Behind this wall stands the cutter drive of a gear machine, which needs air, cables and a way in for the fitter. Heights from the floor, depths from the machine axis, rear positive.

It closes the space between front and rear sheets (inner faces -928 and +1268), roof (underside 2198, 98 radius at the front) and tray. The tray's top is at 611 from -500 to 700 and rises to 723 at both sheets, whose 1.9 thick feet reach to -810 and from 1220. Three M6 screws come up through it at -450, 100 and 580, 24 inside the outer face.

It also takes:
- a removable panel 632 x 1148, centre 0 / 1412, gaps 4;
- a louvred plate 330 x 350, centre 825 / 1870;
- an M75 conduit gland at -560 / 850;
- a 7 kg lubricator on two M6 at -691 and -429, height 1310.

30 a year.

About a quarter of this wall is openings, but the panel's frame and the louvred plate are welded over their edges and add stiffness, so 1.9 mm DC01 is enough. Laser cutting makes every opening in one step, whatever its shape. Folding, welding and powder coating follow.

The panel's opening is 640 x 1156 mm, which leaves the 4 mm gap all round. High at the back, where warm air gathers, a 280 x 300 mm hole lies behind the louvred plate, which overlaps it by 25 mm for welding. The gland gets a 75.5 mm hole and the lubricator two plain ones, with nuts behind.

The edges fit inside front, rear and roof sheets. The bottom follows the tray and steps up 1.9 mm over the sheets' feet. Flanges 42 mm deep are folded inward along all three bottom edges. The level one takes three pressed-in M6 nuts, so the screws can be driven from under the tray.

CAD program (CadQuery, mm):

```python
"""Left wall, seen from outside: x is the brief's depth with its sign turned, y the height from the floor; z = 0 is the outer face, and -z points inward.

In tray_point and wall_corners, y is the brief's depth and z the height.
"""

import math
import cadquery as cq

SHEET = 1.9
CLEAR = {4: 4.5, 5: 5.5, 6: 6.6, 8: 9, 10: 11, 12: 13.5, 16: 17.5, 20: 22, 24: 26}
CLINCH = (11, 4, 8.7, 0.9)
BED_TOP = 608
HOOD_Y = (-930, 1270)
HOOD_EDGE = 720
HOOD_TOP = 2200
HOOD_ROLL = 100
SKIN_FEET = (-810, 1220)
WALL_FOOT = 42
TRAY = 3.04
TRAY_FLAT = (-500, 700)
CEILING, FRONT_INSIDE, BACK_INSIDE = HOOD_TOP - SHEET, HOOD_Y[0] + SHEET, HOOD_Y[1] - SHEET


def tray_slope(y):
    side = y > TRAY_FLAT[1]
    return 0 if TRAY_FLAT[0] <= y <= TRAY_FLAT[1] else (HOOD_EDGE - BED_TOP) / (HOOD_Y[side] - TRAY_FLAT[side])


def tray_point(y, lift=0):
    """(y, z) so far above the trays' underside."""
    return y, BED_TOP + tray_slope(y) * (y - TRAY_FLAT[y > 0]) + lift * math.hypot(1, tray_slope(y))


# places on the wall as (x, y), but those of the screws through the tray as (x, z)
WALL_SCREWS = [(-y, -24) for y in (-450, 100, 580)]
VENT_AT = (-825, 1870)
VENT = (330, 350)
VENT_LAP = 25
HOOD_CONDUIT = (560, 850)
CONDUIT = 75
PANEL = (632, 1148)
PANEL_GAP = 4
PANEL_HEIGHT = 1412
LUBE_AT = (560, 1250)
LUBE_SCREWS = [(LUBE_AT[0] + x, LUBE_AT[1] + 60) for x in (-131, 131)]


def flange(sheet, a, b, depth, t=SHEET, r=SHEET, margin=12):
    """Folds the edge from a to b of a sheet toward -z; its corners run anticlockwise on z = 0."""
    dx, dy = b[0] - a[0], b[1] - a[1]
    length = math.hypot(dx, dy)
    across = cq.Workplane(cq.Plane(origin=(*a, 0), xDir=(-dy, dx, 0), normal=(dx, dy, 0)))
    relief = (
        across.workplane(offset=margin - t)
        .moveTo(-1, -t)
        .rect(r + t + 1.5, t, centered=False)
        .extrude(length - 2 * (margin - t))
    )
    fold = (
        across.workplane(offset=margin)
        .moveTo(r + t + 1, 0)
        .lineTo(r + t, 0)
        .tangentArcPoint((0, -r - t), relative=False)
        .lineTo(0, -depth)
        .lineTo(t, -depth)
        .lineTo(t, -r - t)
        .tangentArcPoint((r + t, -t), relative=False)
        .lineTo(r + t + 1, -t)
        .close()
        .extrude(length - 2 * margin)
    )
    return sheet.cut(relief).union(fold)


def opening(at, size, radius):
    return cq.Workplane("XY", origin=(*at, 0)).rect(*size).extrude(-SHEET).edges("|Z").fillet(radius)


def wall_corners():
    """The outline inside the skins and on the tray, as (y, z), anticlockwise from the front foot."""
    front, back = SKIN_FEET[0] + 2, SKIN_FEET[1] - 2
    valley = [(y - TRAY * math.tan(math.atan(tray_slope(edge)) / 2), BED_TOP + TRAY) for y, edge in zip(TRAY_FLAT, HOOD_Y)]
    return [
        tray_point(FRONT_INSIDE, TRAY + SHEET),
        tray_point(front, TRAY + SHEET),
        tray_point(front, TRAY),
        *valley,
        tray_point(back, TRAY),
        tray_point(back, TRAY + SHEET),
        tray_point(BACK_INSIDE, TRAY + SHEET),
        (BACK_INSIDE, CEILING),
        (FRONT_INSIDE, CEILING),
    ]


corners = [(-y, z) for y, z in wall_corners()[::-1]]

wall = cq.Workplane("XY").polyline(corners).close().extrude(-SHEET)
wall = wall.edges("|Z and >X").edges(">Y").fillet(HOOD_ROLL - SHEET)
wall = wall.edges("|Z and >X").edges("<Y").fillet(SHEET)
wall = wall.edges("|Z and <X").fillet(SHEET)

for k in (4, 5, 6):
    wall = flange(wall, corners[k], corners[k + 1], WALL_FOOT)

clinch_holes = (
    cq.Workplane("XZ", origin=(0, BED_TOP + TRAY + SHEET, 0))
    .pushPoints(WALL_SCREWS)
    .circle(CLINCH[2] / 2)
    .extrude(SHEET)
)
lube_holes = cq.Workplane("XY").pushPoints(LUBE_SCREWS).circle(CLEAR[6] / 2).extrude(-SHEET)
gland_hole = cq.Workplane("XY").pushPoints([HOOD_CONDUIT]).circle((CONDUIT + 0.5) / 2).extrude(-SHEET)

result = (
    wall.cut(opening((0, PANEL_HEIGHT), [side + 2 * PANEL_GAP for side in PANEL], 3))
    .cut(clinch_holes)
    .cut(lube_holes)
    .cut(gland_hole)
    .cut(opening(VENT_AT, [side - 2 * VENT_LAP for side in VENT], 10))
)
```
